The side cover of a pool robot shuts in track and belts and carries the outer ends of two axles. Distances out are from the robot's middle plane, and points are (along, height above floor) in mm. The 12 mm axles end 220 out at (±169, 50), tapped M4, and each may push up with 100 N; the wheels beside them reach 205 out. Five posts, 7.9 mm thick and tapping-screw size 3.5, end 202 out at (±56, 99), (±58, 35.5) and (0, 98). A frame behind the upper rim takes 3.5 mm screws at (0, 205.5), (±80, 188.5), (±143.5, 141.5) and (±60, 142), and the body takes 4.2 mm ones at (±79.5, 157), through the frame's floor, whose face is 178 out. The frame's front follows the cover's face, 7 mm behind it. Four wall rollers of 9.5 mm radius have centres 233 out at (±118.5, 64.5) and 236 out at (±71.4, 78), on flat stems 8 × 2.6 mm. A tool must reach a screw at (0, 65). Sun, chlorinated water; 12,000 a year.

A large shell with many seats, out in the sun, is a job for injection-moulded ASA. Everything faces outward or inward, so two mould plates form it. The wall is 3.5 mm.

From each axle a hollow, half-round arm rises at 16° toward the middle. It grows from 23.5 to 30 mm radius and puts the wall rollers outside everything else. Each roller sits in a cup with a slot for its stem, and two ribs brace the arm.

The axle sockets bear on 11 mm of axle, between funnel and chamfer: 100 N on 12 × 11 mm is 0.8 MPa. Their funnels catch an axle that stands 2.7 mm aside, which matters because two axles and five posts must enter together. Posts are held at their outer ends too, so they don't work as cantilevers.

Screw heads sit in wells. A 7 mm hole at (0, 65) lets a key through. The crowned face also has five shallow flutes.

The part in CadQuery (millimetres):

```python
"""Side cover."""

import math
import cadquery as cq

DRAFT, FINE_DRAFT = 1, 0.6  # degrees
WALL = 3
SHUT_OFF = 4  # degrees, where the halves of a mould shut on each other
CORNER_R, ROOT_R, SEAT_R = 1.5, 1, 0.5  # inside corners of mouldings: between walls, at ribs and bosses, and where another piece seats
CLEAR = {2.9: 3.3, 3: 3.4, 3.5: 4, 4: 4.4, 4.2: 4.7, 5: 5.5}
ARCH_R, ARCH_Z = 197, 15
SHOULDER_Y, SHOULDER_Z, SHOULDER_R = 152.5, 140, 6
SKIRT_SLOPE = 0.6
SHELL_X, BODY_X, EAVE_Z = 175, 162, 126
CROWN_X, CROWN_Z, CROWN_R, CROWN_LOW_R = 229, 65, 377, 95
COVER_BACK, COVER_RIM, COVER_EDGE_R, COVER_WALL = 207, 7, 3, 3.5
COVER_LOW = [(37, 37.5), (53, 23), (167.5, 38), (167.5, 56)]
FLUTES, FLUTE_R = [((0, 113), (0, 199)), ((36, 113), (55.5, 188)), ((73, 116), (102.5, 171))], 4.5
ARM_TIP_R, ARM_ROOT_R, ARM_LONG, ARM_SLOPE, ARM_NOSE = 23.5, 30, 117.5, 16, 14
GUIDES, GUIDE_R = [52.5, 101.5], 9.5  # along the arm from the axle
GUIDE_T = 2.6
GUIDE_FLOOR = 10.2
GUIDE_SEAT = 9
GUIDE_STEM = 8
RIM_SCREWS = [(0, 205.5), (80, 188.5), (143.5, 141.5), (60, 142)]
WELL_SCREW, WELL_D, HOLE_D = (79.5, 157), 12.5, 7
MID_POST = (0, 98)
FRAME_WEB = 3
ROLLER_Y, ROLLER_R = 169, 50
AXLE_D = 12
AXLE_X = 220
TRACK_TO = 200
FLANGE_TO = 204
UPPER_IDLER = (56, 99)
LOWER_IDLER = (58, 35.5)
POST_D = 8.3
DRIVE_Z = 65


def lean(depth, angle=DRAFT):
    """How far a drafted face leans over that depth."""
    return abs(depth) * math.tan(math.radians(angle))


def polar(radius, angle):
    return radius * math.cos(math.radians(angle)), radius * math.sin(math.radians(angle))


def pairs(points):
    """The points with their mirror images in x."""
    return [(side * x, y) for x, y in points for side in ((1, -1) if x else (1,))]


def pegs(places, d, root, tip, draft=FINE_DRAFT):
    """Bosses or cored holes along z: d across at the tip, wider by the draft at the root."""
    (low, low_r), (high, high_r) = sorted([(root, d / 2 + lean(tip - root, draft)), (tip, d / 2)])
    if draft:
        peg = cq.Solid.makeCone(low_r, high_r, high - low, cq.Vector(0, 0, low))
    else:
        peg = cq.Solid.makeCylinder(d / 2, high - low, cq.Vector(0, 0, low))
    return cq.Workplane().pushPoints(places).eachpoint(lambda at: peg.moved(at)).combine()


def holes(places, d, mouth, end, draft=0):
    return pegs(places, d, mouth, end, draft)


def lead_in(places, d, mouth, inward):
    """A chamfer of 0.8 x 30 degrees at the mouth of a bore that goes on up (1) or down (-1)"""
    return holes(places, d, mouth, mouth + 0.8 * inward, 30)


def rise(sketch, root, tip, draft=DRAFT, places=((0, 0),)):
    """Extrudes a flat sketch from root to tip along z; it narrows by the draft."""
    return (
        cq.Workplane(origin=(0, 0, root))
        .pushPoints(places)
        .placeSketch(sketch)
        .extrude(tip - root, taper=draft)
    )


def seams(body, *parts):
    """The edges of a body that none of its parts had."""
    old = cq.Compound.makeCompound([edge for part in parts for edge in part.edges().vals()])
    return [
        edge
        for edge in body.edges().vals()
        if old.distance(cq.Vertex.makeVertex(*edge.positionAt(0.5).toTuple())) > 0.001
    ]


def skirt_y(z):
    return SHOULDER_Y - SKIRT_SLOPE * (SHOULDER_Z - z)


def crown(y):
    """How far out the cover's face lies at that height."""
    r = CROWN_R if y > CROWN_Z else CROWN_LOW_R
    return CROWN_X - r + math.sqrt(r * r - (y - CROWN_Z) ** 2)


def crown_block(inset=0):
    """All that lies behind the cover's face, less inset."""
    low, high = 12, ARCH_Z + ARCH_R + 8
    first, peak, last = [(y, crown(y) - inset) for y in (low, CROWN_Z, high)]
    return (
        cq.Workplane("YZ", origin=(-ROLLER_Y - ROLLER_R, 0, 0))
        .moveTo(*first)
        .radiusArc(peak, CROWN_LOW_R)
        .radiusArc(last, CROWN_R)
        .lineTo(high, BODY_X)
        .lineTo(low, BODY_X)
        .close()
        .extrude(2 * (ROLLER_Y + ROLLER_R))
    )


def arm_at(along):
    """A point on an arm's axis, so far from the axle."""
    x, y = polar(along, 180 - ARM_SLOPE)
    return ROLLER_Y + x, ROLLER_R + y


def arm_r(along):
    return ARM_TIP_R + (ARM_ROOT_R - ARM_TIP_R) * along / ARM_LONG


def guide_z(along):
    """The middle of a guide roller."""
    return COVER_BACK + arm_r(along) - 0.2


def guide_seat(along):
    return guide_z(along) - GUIDE_FLOOR


def cover_outline(inset=0):
    """The arch with its sloping skirts, and the low part that reaches out to the axles."""
    low, high = COVER_LOW[-1][1], ARCH_Z + ARCH_R + WALL
    right = COVER_LOW + [(skirt_y(z), z) for z in (low, high)]
    points = right + [(-x, y) for x, y in reversed(right)]
    outline = (
        cq.Sketch()
        .polygon([*points, points[0]])
        .push([(0, ARCH_Z)])
        .circle(ARCH_R, mode="i")
        .reset()
        .vertices(">Y")
        .fillet(SHOULDER_R)
        .reset()
        .vertices(cq.selectors.BoxSelector((-60, 20, -1), (60, 40, 1)))
        .fillet(8)
        .reset()
    )
    if inset:
        wire = outline.faces().val().outerWire()
        outline = cq.Sketch().face(wire.offset2D(-inset, "intersection")[0])
    return outline


def flute(start, end, radius):
    """A round bar that grazes the crowned face from start to end."""
    a, b = [cq.Vector(x, y, crown(y)) for x, y in (start, end)]
    up = cq.Vector(0, a.z - b.z, b.y - a.y).normalized()
    way = (b - a).normalized()
    plane = cq.Plane(origin=a + up * FLUTE_R - way * 2, xDir=up, normal=way)
    return cq.Workplane(plane).circle(radius).extrude((b - a).Length + 4)


def cover_skin(inset=0):
    tip, root, nose = ARM_TIP_R - inset, ARM_ROOT_R - inset, ARM_LONG + ARM_NOSE - inset
    end = (ARM_LONG - 0.4 * inset, root)
    flare = math.atan2(root - tip, end[0])
    ball = tip * math.cos(flare)  # the round tip is tangent to the taper
    touch = polar(ball, 90 + math.degrees(flare))
    half = (
        cq.Workplane()
        .moveTo(-ball, 0)
        .radiusArc(touch, ball)
        .lineTo(*end)
        .radiusArc((nose, root - 13), 40)
        .lineTo(nose, 0)
        .close()
    )
    profile = cq.Sketch().face(half.val()).vertices(">Y").fillet(8 - inset)
    arm = cq.Workplane().placeSketch(profile).revolve(180, (0, 0, 0), (1, 0, 0))

    skin = (
        rise(cover_outline(inset), COVER_BACK - 15, CROWN_X + 1)
        .intersect(crown_block(inset))
        .faces()
        .filter(lambda face: face.normalAt().z > 0.7)
        .edges()
        .filter(lambda edge: edge.Center().y > ROLLER_R + 20 or edge.Center().y < COVER_LOW[2][1] + inset)
        .fillet(CORNER_R if inset else COVER_EDGE_R)
    )
    skin = skin.cut(cq.Workplane(origin=(0, 0, COVER_BACK)).rect(4 * ROLLER_Y, 2 * EAVE_Z).extrude(-20))
    for side, turn in ((1, 180 - ARM_SLOPE), (-1, ARM_SLOPE)):
        skin = skin.union(
            arm.rotate((0, 0, 0), (0, 0, 1), turn).translate((side * ROLLER_Y, ROLLER_R, COVER_BACK))
        )
    for a, b in FLUTES:
        for side in (1, -1) if a[0] else (1,):
            skin = skin.cut(flute((side * a[0], a[1]), (side * b[0], b[1]), FLUTE_R + 0.7 * inset))
    if inset == COVER_WALL:
        # behind the deepest flute
        scoop = cq.selectors.BoxSelector((-10, 110, COVER_BACK - 10), (10, 202, CROWN_X), boundingbox=True)
        skin = skin.edges(scoop).fillet(COVER_WALL)
    for along in GUIDES:
        mouth, floor = CROWN_X + 10, guide_seat(along) - inset
        cups = [
            pegs([at], 2 * (GUIDE_R + 0.6 + 0.7 * inset), mouth, floor, DRAFT)
            .edges("<Z")
            .fillet(CORNER_R + 0.7 * inset)
            for at in pairs([arm_at(along)])
        ]
        blank = skin
        for cup in cups:
            skin = skin.cut(cup)
        if inset == COVER_WALL:
            skin = skin.newObject(seams(skin, blank, *cups)).fillet(CORNER_R)
    return skin


def frame_room():
    """What the side frame takes, behind the cover's rim."""
    step = crown(EAVE_Z) - COVER_RIM  # the rim's step leans
    low, high = EAVE_Z - lean(step - BODY_X, SHUT_OFF), EAVE_Z + lean(CROWN_X - step, SHUT_OFF)
    return (
        cq.Workplane("YZ", origin=(-2 * ROLLER_Y, 0, 0))
        .polyline([(low, BODY_X), (2 * EAVE_Z, BODY_X), (2 * EAVE_Z, CROWN_X), (high, CROWN_X)])
        .close()
        .extrude(4 * ROLLER_Y)
        .intersect(crown_block(COVER_RIM))
    )


POSTS = pairs([UPPER_IDLER, LOWER_IDLER]) + [MID_POST]
POST_TOP = TRACK_TO + 0.2
POST_HEAD, WELL_HEAD, AXLE_HEAD = POST_TOP + 4.5, SHELL_X + FRAME_WEB + 3, AXLE_X + 3  # where the screws' heads bear


def rim_head(y):
    return crown(y) - 4.2


def cover_ribs():
    """Two upright ribs, and two across each arm."""
    across = cq.Vector(*polar(ARM_ROOT_R, 90 - ARM_SLOPE))
    ribs = [(cq.Vector(24, 32), cq.Vector(24, 108))]
    for along in (GUIDES[0] / 2, sum(GUIDES) / 2):
        middle = cq.Vector(*arm_at(along))
        ribs.append((middle - across, middle + across))
    return [[cq.Vector(side * end.x, end.y) for end in rib] for rib in ribs for side in (1, -1)]


def cover_stock():
    """Bosses end in the middle of the cover's wall."""
    return (
        cover_skin(COVER_WALL / 2)
        .union(rise(cover_outline(COVER_WALL / 2), SHELL_X, COVER_BACK - 10, draft=0))
        .union(
            cq.Workplane(origin=(0, (EAVE_Z + 10) / 2, SHELL_X))
            .rect(2 * (ROLLER_Y + 20), EAVE_Z - 30)
            .extrude(COVER_BACK + 1 - SHELL_X)
        )
    )


axles = pairs([(ROLLER_Y, ROLLER_R)])
stock = cover_stock()
frame = frame_room()
cover = cover_skin().cut(cover_skin(COVER_WALL))

# bosses behind the face
bosses = (
    pegs(POSTS, 12, CROWN_X + 10, POST_TOP)
    .union(pegs(pairs([WELL_SCREW]), WELL_D + 4, CROWN_X, SHELL_X + FRAME_WEB))
    .union(pegs(axles, AXLE_D + 5.4, CROWN_X + 10, FLANGE_TO + 1.5))
)
guide_boss = cq.Sketch().rect(GUIDE_STEM + 4.8, GUIDE_T + 4.8).vertices().fillet(2)
for along in GUIDES:
    seat = guide_seat(along)
    bosses = bosses.union(rise(guide_boss, seat, seat - GUIDE_SEAT, places=pairs([arm_at(along)])))
bosses = bosses.intersect(stock)


def by_rim(edge):
    """Where a larger radius would thicken the wall."""
    return edge.Center().y < LOWER_IDLER[1] + 8 or abs(edge.Center().x) > ROLLER_Y - AXLE_D


blank = cover
cover = cover.union(bosses)
cover = cover.newObject([edge for edge in seams(cover, blank, bosses) if not by_rim(edge)]).fillet(ROOT_R)
cover = cover.newObject([edge for edge in seams(cover, blank, bosses) if by_rim(edge)]).fillet(SEAT_R)

# seats of the rim's screws
seats = pegs(pairs(RIM_SCREWS), 10.6, CROWN_X, COVER_BACK - 15).cut(frame).intersect(stock)
cover = cover.union(seats)

ribs = cq.Workplane()
for a, b in cover_ribs():
    middle = (a + b) * 0.5
    plane = cq.Plane(origin=(middle.x, middle.y, CROWN_X + 10), xDir=b - a, normal=(0, 0, 1))
    ribs = ribs.union(
        cq.Workplane(plane).rect((b - a).Length, 2.2).extrude(COVER_BACK + 2 - (CROWN_X + 10), taper=FINE_DRAFT)
    )
ribs = ribs.intersect(stock)
blank = cover
cover = cover.union(ribs)
cover = cover.newObject([edge for edge in seams(cover, blank, ribs) if edge.Length() > WALL]).fillet(0.8)

# the frame's room, less the two wells that reach through it
cover = cover.cut(frame.cut(holes(pairs([WELL_SCREW]), WELL_D + 8, BODY_X, CROWN_X)))

for x, y in RIM_SCREWS:
    cover = cover.cut(holes(pairs([(x, y)]), HOLE_D, CROWN_X, rim_head(y), draft=FINE_DRAFT))
cover = (
    cover.cut(holes(POSTS, HOLE_D, CROWN_X + 10, POST_HEAD, draft=FINE_DRAFT))
    .cut(holes(POSTS, POST_D, POST_TOP, POST_TOP + 2))
    .cut(lead_in(POSTS, POST_D, POST_TOP, 1))
    .cut(holes(pairs(RIM_SCREWS) + POSTS, CLEAR[3.5], CROWN_X, COVER_BACK - 15))
    .cut(holes(pairs([WELL_SCREW]), WELL_D, CROWN_X, WELL_HEAD, draft=FINE_DRAFT))
    .cut(holes(pairs([WELL_SCREW]), CLEAR[4.2], WELL_HEAD, SHELL_X))
    .cut(holes(axles, HOLE_D + 0.4, CROWN_X + 10, AXLE_HEAD, draft=FINE_DRAFT))
    .cut(holes(axles, AXLE_D + 0.1, FLANGE_TO, AXLE_X, draft=FINE_DRAFT))
    .cut(holes(axles, AXLE_D + 0.2, FLANGE_TO + 1.5, FLANGE_TO + 3.5, draft=30))  # the funnels catch an axle that stands 2.7 aside
    .cut(holes(axles, CLEAR[4], AXLE_HEAD, AXLE_X))
    .cut(holes([(0, DRIVE_Z)], HOLE_D, CROWN_X + 1, CROWN_X - 5))  # for a key in the drive pulley's screw
)
guide_slot = cq.Sketch().rect(GUIDE_STEM + 0.3, GUIDE_T + 0.3)
for along in GUIDES:
    seat = guide_seat(along)
    cover = cover.cut(rise(guide_slot, seat, seat - GUIDE_SEAT, FINE_DRAFT, pairs([arm_at(along)])))

result = cover
```
